One frame ties a reception robot's arms, neck and stop button to its column. Datum: the middle of the column's rear face at shoulder height; y runs to the rear, z up, in mm.

- Column: 50.8 square, M6 bolts at z -130, -72 and -17.
- Shoulders: axis at y 50.6, z 0. Bearing units seat on faces at x ±83: four M4 on a 60 circle and two 5 mm dowels. Gearmotors seat inside: 22 pilot, four M3 on a 28 circle.
- Neck: on a face at z 91, y 50.6; four M4 on a 46 circle. Its motor stands 50 to the left: 22 pilot, M3 on a 31 square. A 5 mm stop pin at radius 31 swings 45 degrees each way.
- Stop button: 22 mm, at y 101.6, z 38; 10 mm guide sleeves beside it at (±22, z 28).
- Neck's home switch: M5 x 0.5, screwed through the neck's face at x 0, y 81.6.
- Torso's rear shell: four M4 screws, at (±55, z 56) beside the button and at (±36, z -94) beside the column.
- Motor board: 124 x 64, upright in front of the frame, its middle at z 43; four M3 clinch standoffs, 114 x 54 apart, in 4.2 mm holes.

Worst load: 100 N sideways on a hand 551 ahead of the shoulder's axis. 600 a year.

All these faces have to agree with each other, so they belong to one sheet: a web on the column, a cheek for each shoulder, a shelf for the neck and a lip for the button. Laser cutting places most of the holes and four bends place the faces, with no welding to pull them out of line.

The hand load sets the gauge. The hand is 510 mm ahead of the cheek's bend, which makes 51 N m. Across a cheek 76 mm wide and 4.76 mm thick that is 180 MPa; mild steel S235 yields at 235. A 3.04 mm sheet would see about 440 MPa. The margin is thin enough to deserve a load test.

The inside bend radius is 5 mm. The bearing units screw into M4 threads in the cheeks. A curved slot in the shelf ends the neck's swing just past 45 degrees, so the head needs no separate stop. Two 22 mm ports in the web let the shoulder motors' cables through. The frame is powder coated, with its threads, its dowel, guide and standoff holes and the seats of the bearing units, gearmotors and neck masked: a coat of 0.08 mm would shrink the 5.1 mm dowel holes to 4.94, too tight for the 5 mm dowels.

The model, in CadQuery:

```python
"""Chest frame. Its origin is the brief's datum, but here y runs up, z to the rear and x to the robot's right.
The places among the constants are the robot's own, with heights from the floor."""

import math
import cadquery as cq

PLATE = 4.76
BEND_R = 5.0
CLEAR = {3: 3.4, 4: 4.5, 6: 6.6}  # clearance holes
STANDOFF_D = 4.2
BOARD_EDGE = 5
COLUMN = 50.8
COLUMN_Y = -20
CHEST_BOLTS = (992, 1050, 1105)
AXIS_Y = 56
SHOULDER_Z = 1122
STOP_Z = 1160
GUIDES = [(s * 22, 1150) for s in (1, -1)]
GUIDE_SEAT = 10
REAR_LIP_Y, WEB_Y = 107, COLUMN_Y + COLUMN / 2
REAR_SCREWS = [(55, REAR_LIP_Y, 1178), (36, WEB_Y + PLATE, 1028)]
MOTION_BOARD, MOTION_Z = (124, 64), 1165
CHEEK_X = 83
FLANGE_PCD = 60
DOWEL_R, DOWEL_ANGLES, DOWEL_HOLE = 28, (0, 165), 5.1  # two dowels centre the housing on the cheek, one way round
GEAR_PCD = 28
GEAR_PILOT = 22
SWITCH = (5, 0.5, 25)
SWING = (-15, 45)
OVERRUN = 3
ARM_ANGLE = 22
NECK_Z = 1213
NECK_PCD = 46
SPINDLE_D = 31
MODULE = 1.25
GEAR_TEETH = 60
PINION_TEETH = 20
NECK_PIN_R = 31
PIN_D = 5
CENTRES, TURN, NEMA = MODULE * (GEAR_TEETH + PINION_TEETH) / 2, 45, 31  # NEMA 17
SIDES = (1, -1)


def sin(degrees):
    return math.sin(math.radians(degrees))


def cos(degrees):
    return math.cos(math.radians(degrees))


MID_SWING = ARM_ANGLE + sum(SWING) / 2
CHEST_SETBACK = BEND_R + PLATE
WEB_PORTS, WEB_PORT_D = [(s * 48, -16) for s in SIDES], 22

t = PLATE
half, top, axis = CHEEK_X - CHEST_SETBACK, NECK_Z - CHEST_SETBACK - SHOULDER_Z, AXIS_Y - WEB_Y - CHEST_SETBACK
shelf_l = REAR_LIP_Y - WEB_Y - 2 * CHEST_SETBACK


def flange(plane, width, length):
    """A flat on plane with the bend that leads to it; its own y runs away from the bend."""
    bend = (
        cq.Workplane(cq.Plane(plane.origin, plane.xDir, -plane.yDir))
        .moveTo(0, t / 2)
        .rect(width, t)
        .revolve(90, (0, CHEST_SETBACK), (-1, CHEST_SETBACK))
    )
    return cq.Workplane(plane).moveTo(0, length / 2).rect(width, length).extrude(t).union(bend)


def cheek(side):
    plane = cq.Plane((side * CHEEK_X, 0, CHEST_SETBACK), (0, -side, 0), (-side, 0, 0))
    angles = [MID_SWING + side * a for a in DOWEL_ANGLES]
    return (
        flange(plane, 76, axis + 37)
        .edges("|X and >Z")
        .fillet(10)
        .center(0, axis)
        .circle((GEAR_PILOT + 0.2) / 2)
        .polarArray(GEAR_PCD / 2, 45, 360, 4)
        .circle(CLEAR[3] / 2)
        .pushPoints([(side * DOWEL_R * cos(a), -DOWEL_R * sin(a)) for a in angles])
        .circle(DOWEL_HOLE / 2)
        .polarArray(FLANGE_PCD / 2, -side * (MID_SWING + 45), 360, 4)
        .circle(4 / 2)
        .cutBlind(t)
    )


def drop(z):
    return top + SHOULDER_Z - z


# A web on the column's back, with a cheek for each shoulder, a shelf for the neck and a lip for the stop button.
side = [(26, CHEST_BOLTS[0] - 14 - SHOULDER_Z), (46, -108), (46, -80), (44, -54), (half - 6, -38), (half, -38), (half, top)]
web = (
    cq.Workplane("XY")
    .polyline(side + [(-x, y) for x, y in side[::-1]])
    .close()
    .extrude(t)
    .pushPoints([(0, z - SHOULDER_Z) for z in CHEST_BOLTS])
    .circle(CLEAR[6] / 2)
    .pushPoints(WEB_PORTS)
    .circle(WEB_PORT_D / 2)
    .pushPoints([(s * REAR_SCREWS[1][0], REAR_SCREWS[1][2] - SHOULDER_Z) for s in SIDES])
    .circle(4 / 2)
    .cutBlind(t)
    .center(0, MOTION_Z - SHOULDER_Z)
    .rarray(MOTION_BOARD[0] - 2 * BOARD_EDGE, MOTION_BOARD[1] - 2 * BOARD_EDGE, 2, 2)
    .circle(STANDOFF_D / 2)
    .cutBlind(t)
)

shelf = (
    flange(cq.Plane((0, top + CHEST_SETBACK, CHEST_SETBACK), (1, 0, 0), (0, -1, 0)), 2 * half - 2, shelf_l)
    .center(0, axis)
    .circle(SPINDLE_D / 2)
    .polarArray(NECK_PCD / 2, 45, 360, 4)
    .circle(CLEAR[4] / 2)
    .pushPoints([(0, NECK_PIN_R)])
    .circle(SWITCH[0] / 2)
    .cutBlind(t)
)

# the stop pin of the neck gear runs in it
end = TURN + OVERRUN - 1
inner, outer = NECK_PIN_R - (PIN_D + 1) / 2, NECK_PIN_R + (PIN_D + 1) / 2
shelf = (
    shelf.moveTo(inner * cos(end), -inner * sin(end))
    .threePointArc((inner, 0), (inner * cos(end), inner * sin(end)))
    .tangentArcPoint((outer * cos(end), outer * sin(end)), relative=False)
    .threePointArc((outer, 0), (outer * cos(end), -outer * sin(end)))
    .tangentArcPoint((inner * cos(end), -inner * sin(end)), relative=False)
    .close()
    .cutBlind(t)
)

# neck motor
shelf = (
    shelf.center(-CENTRES, 0)
    .circle((GEAR_PILOT + 0.2) / 2)
    .rarray(NEMA, NEMA, 2, 2)
    .circle(CLEAR[3] / 2)
    .cutBlind(t)
)

lip = (
    flange(cq.Plane((0, top, REAR_LIP_Y - WEB_Y), (1, 0, 0), (0, 0, -1)), 134, drop(STOP_Z) + 21)
    .edges("|Z and <Y")
    .fillet(8)
    .pushPoints([(0, drop(STOP_Z))])
    .circle(22.3 / 2)  # 22 mm push button
    .pushPoints([(x, drop(z)) for x, z in GUIDES])
    .circle(GUIDE_SEAT / 2)
    .pushPoints([(s * REAR_SCREWS[0][0], drop(REAR_SCREWS[0][2])) for s in SIDES])
    .circle(4 / 2)
    .cutBlind(t)
)

result = web.union(cheek(1)).union(cheek(-1)).union(shelf).union(lip)
```
